- Closes the open side of a cast robot link, so that leads inside it can't touch the barrel turning below.
- Datum: the barrel's axis is x; the link's own axis is z.
- Barrel: 73 mm in radius, from x = -57.2 to beyond the opening. The link's saddle round it has a 76 mm radius; its lips are cut back to a plane that rises from z = 57 at x = -58 to z = 69 at x = 70, to clear the neck that carries the barrel and swings up to 90° to either side.
- Opening: 22 mm wide at x = -58, where it also runs down to a 66.5 mm radius; from there it widens by 25° on each side up to the link's oval wall, about 134 by 113 mm inside.
- Above: a plate with its underside at z = 88, with M3 threads at (-13, 22.5) and (13, -22.5). Screw heads between them hang down to z = 83.
- Leads 2.4 mm thick cross between those heads and the cover.
- The link's walls are as cast; the joint must keep out cleaning liquid.
- No load but handling. 120 a year.

On the crest there are 7 mm between saddle and screw heads, and the leads need 2.4 of them. I make the cover 2.7 mm thick, which leaves 4.3 mm for the leads. Beyond x = 10 it thins to 1.6 mm, so that this end can slip in under the wall.

Its underside carries on the saddle's 76 mm radius and the plane of its lips, and stays at least 3 mm off the barrel. At the narrow end a short lip turns down and closes the mouth there, set back 0.5 mm from the link's face. Here the cover comes nearest to the barrel: 1.3 mm from its end.

The outline stays 2.5 mm inside the cast wall all round. That gap takes up the casting's scatter and is filled with sealant. Two hollow pillars reach up to the M3 threads; their tops narrow to 6 mm, and the screws go in from below. Sealant goes over the screws' heads too, or liquid would pass them into the link.

An arch with pillars, fitted to a free-form wall, suits powder-printed PA12 without a tool. It is printed standing on its lip, so that arch and pillars lie along the layers.

The part in CadQuery (millimetres):

```python
"""Shoulder saddle cover."""

import math
import cadquery as cq

J2_FACE, J3_FACE = -58, 96
WALL = 4.5  # of the cast links
SADDLE_GAP = 3  # between a yoke and the barrel that it wraps; both stay as cast, but the yoke's hub is faced to beyond the barrel's rim
SHOULDER_R = 73
SHOULDER_YOKE = [(14, -93, -20, -62, 62, 3), (32, -93, 20, -63, 63, 3), (48, -93, 44, -59, 59, 2.8), (64, -89, 58, -57, 57, 2.3), (80, -79, 64, -61, 61, 2), (J3_FACE, -66, 66, -66, 66, 2)]


def section(z, x0, x1, y0, y1, n):
    """A limb's outline at z. n: 2 an ellipse, more is fuller. It is widest midway."""
    mid_x, mid_y, edges = (x0 + x1) / 2, (y0 + y1) / 2, []
    for side, x_end in ((1, x1), (-1, x0)):
        turns = [k * math.pi / 400 for k in range(401)]
        fine = [
            cq.Vector(
                mid_x + (x_end - mid_x) * (abs(math.sin(t)) ** (2 / n) if 0 < k < 400 else 0),
                mid_y - side * (y1 - mid_y) * math.copysign(abs(math.cos(t)) ** (2 / n), math.cos(t)),
                z,
            )
            for k, t in enumerate(turns)
        ]
        run = [0]
        for a, b in zip(fine, fine[1:]):
            run.append(run[-1] + (b - a).Length)
        points = [fine[0]]
        for k in range(1, 10):
            s = run[-1] * k / 10
            i = sum(r <= s for r in run) - 1
            points.append(fine[i] + (fine[i + 1] - fine[i]) * ((s - run[i]) / (run[i + 1] - run[i])))
        points.append(fine[-1])
        tangents = [cq.Vector(way * side * run[-1] / 10, 0, 0) for way in (1, -1)]
        edges.append(cq.Edge.makeSpline(points, tangents=tangents, parameters=[float(k) for k in range(11)], scale=False))
    return cq.Wire.assembleEdges(edges)


def row_at(rows, z):
    """The row at z, on curves that pass through the given rows and never overshoot them."""
    rates = [[(v - u) / (b[0] - a[0]) for u, v in zip(a, b)] for a, b in zip(rows, rows[1:])]
    slopes = [rates[0], *([2 * p * q / (p + q) if p * q > 0 else 0 for p, q in zip(a, b)] for a, b in zip(rates, rates[1:])), rates[-1]]
    k = min(max(sum(r[0] <= z for r in rows) - 1, 0), len(rows) - 2)
    h = rows[k + 1][0] - rows[k][0]
    t = (z - rows[k][0]) / h
    return [(1 + 2 * t) * (1 - t) ** 2 * a + t * (1 - t) ** 2 * h * p + t * t * (3 - 2 * t) * b + t * t * (t - 1) * h * q for a, b, p, q in zip(rows[k], rows[k + 1], slopes[k], slopes[k + 1])]


def limb(rows, wall, start, end, step):
    """The room inside a smooth solid through the rows, from z = start to end."""
    count, wires = max(round((end - start) / step), 4), []
    for k in range(count + 1):
        z = start + (end - start) * k / count
        row, low, high = (row_at(rows, z + d) for d in (0, -4, 4))
        sides = [row[i] + (1 if i % 2 else -1) * wall * math.hypot(1, (high[i] - low[i]) / 8) for i in range(1, 5)]
        wires.append(section(z, *sides, row[5]))
    return cq.Workplane(obj=cq.Solid.makeLoft(wires))


def drum(radius, x0, x1):
    """A cylinder along x."""
    return cq.Workplane(obj=cq.Solid.makeCylinder(radius, x1 - x0, cq.Vector(x0, 0, 0), cq.Vector(1, 0, 0)))


def posts(radius, spots, z0, z1):
    """Cylinders along z."""
    return cq.Workplane("XY", origin=(0, 0, z0)).pushPoints(spots).circle(radius).extrude(z1 - z0)


CLEAR = {2: 2.4, 2.5: 2.9, 3: 3.4, 4: 4.5, 5: 5.5, 6: 6.6, 8: 9, 10: 11, 12: 13.5}


def polar(radius, angle):
    return (radius * math.cos(math.radians(angle)), radius * math.sin(math.radians(angle)))


HUB_PLATE = 8
LINK_R = 26
J3_TURN = 30
SADDLE_COVER, SADDLE_TIP, SADDLE_STEP, SADDLE_BEAD, SADDLE_SETBACK, PILLAR_R, PILLAR_FOOT_R, PILLAR_GRIP = 2.7, 1.6, 10, 2.5, 0.5, 4.5, 3, 6
SHOULDER_PILLARS = (90, 270)
FITTING_SCREW = 3
CAST_PLATE = HUB_PLATE + 2  # before it is faced for the screw heads
THROAT = 22
SHOULDER_FLARE = 25
HAUNCH_FILLET = 3


def saddle(radius, face):
    return drum(radius + SADDLE_GAP, face, 90)


def yoke_relief():
    """Blunts the shoulder yoke's lips, so that they clear the shoulder's neck."""
    return (
        cq.Workplane("XZ", origin=(0, 80, 0))
        .polyline([(J2_FACE, 0), (70, 0), (70, 69), (J2_FACE, 57)])
        .close()
        .extrude(160)
    )


def haunched(room, face, flare, gap):
    """What a yoke's haunches leave of the room in its neck: a throat behind the hub's face, which flares before it."""
    half = [(2 * face, THROAT / 2), (face, THROAT / 2), (-2 * face, THROAT / 2 - 3 * face * math.tan(math.radians(flare)))]
    throat = (
        cq.Workplane("XY")
        .polyline([*[(x, -y) for x, y in half], *half[::-1]])
        .close()
        .offset2D(-gap, "intersection")
        .extrude(-3 * face)
    )
    return room.intersect(throat).edges("%LINE").edges(">Z").fillet(HAUNCH_FILLET)


def shoulder_yoke_neck(gap):
    """What stays that gap inside the room in the neck."""
    room = limb(SHOULDER_YOKE, WALL + gap, start=30 + gap, end=J3_FACE - CAST_PLATE, step=14)
    return haunched(room, J2_FACE, SHOULDER_FLARE, gap).cut(drum(SHOULDER_R - WALL - 2 + gap, J2_FACE - CAST_PLATE, 90))


def grown(by):
    """The saddle, grown by so much."""
    return (
        saddle(SHOULDER_R + by, J2_FACE)
        .union(yoke_relief().translate((0, 0, by)))
        .translate((-SADDLE_SETBACK - by, 0, 0))
    )


def shoulder_saddle_skin(gap):
    """What closes a neck's room over hub and saddle. The far end is thinner, to slip in under the wall."""
    far_end = cq.Workplane("YZ", origin=(SADDLE_STEP, 0, 0)).rect(400, 400).extrude(200)
    layers = grown(SADDLE_COVER).cut(far_end).union(grown(SADDLE_TIP)).cut(grown(0))
    return shoulder_yoke_neck(gap).intersect(layers)


# Where the saddle cover's pillars stand under the hub of J3
feet = [polar(LINK_R, a + J3_TURN) for a in SHOULDER_PILLARS]
foot_z = J3_FACE - HUB_PLATE

result = (
    posts(PILLAR_FOOT_R, feet, foot_z - PILLAR_GRIP, foot_z)
    .union(posts(PILLAR_R, feet, 0, foot_z - PILLAR_GRIP + 2))
    .cut(saddle(SHOULDER_R, -SHOULDER_R))
    .union(shoulder_saddle_skin(SADDLE_BEAD))
    .cut(posts(CLEAR[FITTING_SCREW] / 2, feet, 0, foot_z))
    .cut(posts(6.2 / 2, feet, 0, foot_z - PILLAR_GRIP))
)
```
